A robot's tool flange turns in a crossed roller bearing, and the bearing's inner ring has to be clamped onto the flange from behind. Please design the piece that does it. 300 a year.

Datum: the inner ring's rear face. That ring has a 50 mm bore and reaches out to about 64 mm. The flange's 50 mm journal ends 0.1 mm inside this face, so it stays clear of your part. A 34 mm boss goes on 5 mm to the rear, where the drive's cup is screwed on after your part. The cup is 50 mm across, turns with the flange and, round the boss, begins 5.3 mm behind the datum. The step between 34 and 50 mm can take threads.

Round your part, the fixed housing has a 68 mm bore. Its next shoulder, with a 53 mm opening, is 6 mm behind the datum. Nothing that turns may touch the housing. The tool can tilt the bearing with up to 195 N m. The space is greased and sealed.

With only 5.3 mm of depth and a tilting load, I want a thin, stiff and strong ring, so I turn it from quenched and tempered 42CrMo4. It is 4.5 mm thick and is only oiled, since it lives in grease.

At 62 mm across it covers 6 mm of the bearing's inner ring all round, and keeps 3 mm from the housing's bore and 1.5 mm from its shoulder. The bore is 34.2 mm, which slips over the flange's boss.

Eight 3.4 mm holes for M3 screws lie on a 43 mm circle, over the step that takes the threads. Low button heads, 1.65 mm high, are sunk in 6 mm counterbores 1.7 mm deep, so the ring's own rear face comes nearest to the drive's cup and keeps 0.8 mm from it. The driver reaches them through the housing's 53 mm opening before the cup goes on.

The journal ends 0.1 mm short, so the screws press the ring onto the bearing first. But they bear 3.5 mm inside the bearing's bore, and at 2 kN each, 16 kN in all, they would dish a 3 mm ring by about 0.25 mm at its bore. After 0.1 mm it would rest on the journal's step, and only about 12 kN would reach the bearing. The inner ring would then start to lift off the flange at about 150 N m of tilt, short of the 195 N m.

That is why the ring is 4.5 mm thick, and why its screws are of class 10.9, tightened to 2.5 kN each. It dishes by about 0.1 mm, counterbores included, so it hardly leans on the step, and at least 17 of the 20 kN hold the bearing. At the bearing's bore, 25 mm from the axis, 195 N m needs 2 x 195 / 0.025 = 15,600 N, or 15.6 kN. The dishing puts some 400 MPa on the ring's bore, which is too much for plain C45 but not for 42CrMo4.

CAD program (CadQuery, mm):

```python
"""Clamp ring. Its z is the flange's axis and points to the tool; the datum, the inner ring's rear face, is at z = 94."""

import cadquery as cq

LEAD = 0.5
CLEAR = {3: 3.4, 4: 4.5, 5: 5.5, 6: 6.6, 8: 9, 10: 11}
HEAD_ROOM = {3: 6, 4: 8, 5: 9.5, 6: 11, 8: 14, 10: 18}
ROLLER_X = 94
CUP_SEAT = 34
CLAMP_D = 62
CLAMP_T = 4.5  # of 42CrMo4, quenched and tempered; a 3 mm ring would dish onto the journal's step
CLAMP_PCD = 43
CLAMP_SINK = 1.7  # depth of the counterbores for the button heads

ring = (
    cq.Workplane("XY", origin=(0, 0, ROLLER_X - CLAMP_T))
    .circle(CLAMP_D / 2)
    .circle(CUP_SEAT / 2 + 0.1)
    .extrude(CLAMP_T)
    .faces(">Z")
    .edges(cq.selectors.RadiusNthSelector(0))
    .chamfer(LEAD)
    .faces(">Z")
    .edges(cq.selectors.RadiusNthSelector(-1))
    .chamfer(0.3)
    .faces("<Z")
    .workplane(origin=(0, 0, 0))
    .polarArray(CLAMP_PCD / 2, 22.5, 360, 8)
    .cboreHole(CLEAR[3], HEAD_ROOM[3], CLAMP_SINK)
)

result = ring
```
